A motor's rotor, turning at 3000 rpm, needs a piece on each end of its 75 mm stack that covers the ends of the magnets and holds balancing putty. The magnets lie between radii 10.75 and 12.75 mm, under a thin steel sleeve of 25.6 mm inside diameter that stands 2 mm beyond the stack; the shaft through the middle is 10.96 mm thick, and at one end the piece lies between its 13 mm collar and the stack. There are 6 mm free beyond each end of the stack, and at two to a motor the need is 40,000 a year.

Steel across the magnets' ends would short their flux from pole to pole, so the piece is brass. C260 draws well, and a shallow cup comes from strip in a few press strokes.

The outside is 25.5 mm, which leaves 0.05 mm for glue inside the sleeve. The wall is 0.8 mm thick and the cup 4 mm high, so half of it stands out of the sleeve, and the putty gets a ring 3.2 mm deep near the largest radius, where a little corrects most. The rim keeps it from being thrown off.

The floor is flat, since the stack stops on the collar through it, and its 11.2 mm hole slides over the shaft. Drawing needs a radius at the floor: 0.8 mm inside, 1.6 mm outside. That leaves only 0.4 mm of straight wall under the sleeve, so the glue must also fill the wedge beside the radius.

CAD program (build123d, mm):

```python
"""Balancing cup. Closes the sleeve, and takes the balancing putty."""

from build123d import *

SLEEVE_D = 26
SLEEVE_T = 0.2
GLUE = 0.05
CUP_T, CUP_H, CUP_R, CUP_HOLE = 0.8, 4, 0.8, 11.2
MAGNET_R = SLEEVE_D / 2 - SLEEVE_T - GLUE
UP = (Align.CENTER, Align.CENTER, Align.MIN)


def edges_at(builder, z):
    return builder.edges().filter_by(lambda e: all(abs((e @ t).Z - z) < 0.001 for t in (0, 0.3, 1)))


with BuildPart() as cup:
    Cylinder(MAGNET_R, CUP_H, align=UP)
    fillet(cup.edges().group_by(Axis.Z)[0], CUP_R + CUP_T)
    with Locations((0, 0, CUP_T)):
        Cylinder(MAGNET_R - CUP_T, CUP_H, align=UP, mode=Mode.SUBTRACT)
    fillet(edges_at(cup, CUP_T), CUP_R)
    Cylinder(CUP_HOLE / 2, CUP_T, align=UP, mode=Mode.SUBTRACT)

result = cup.part
```
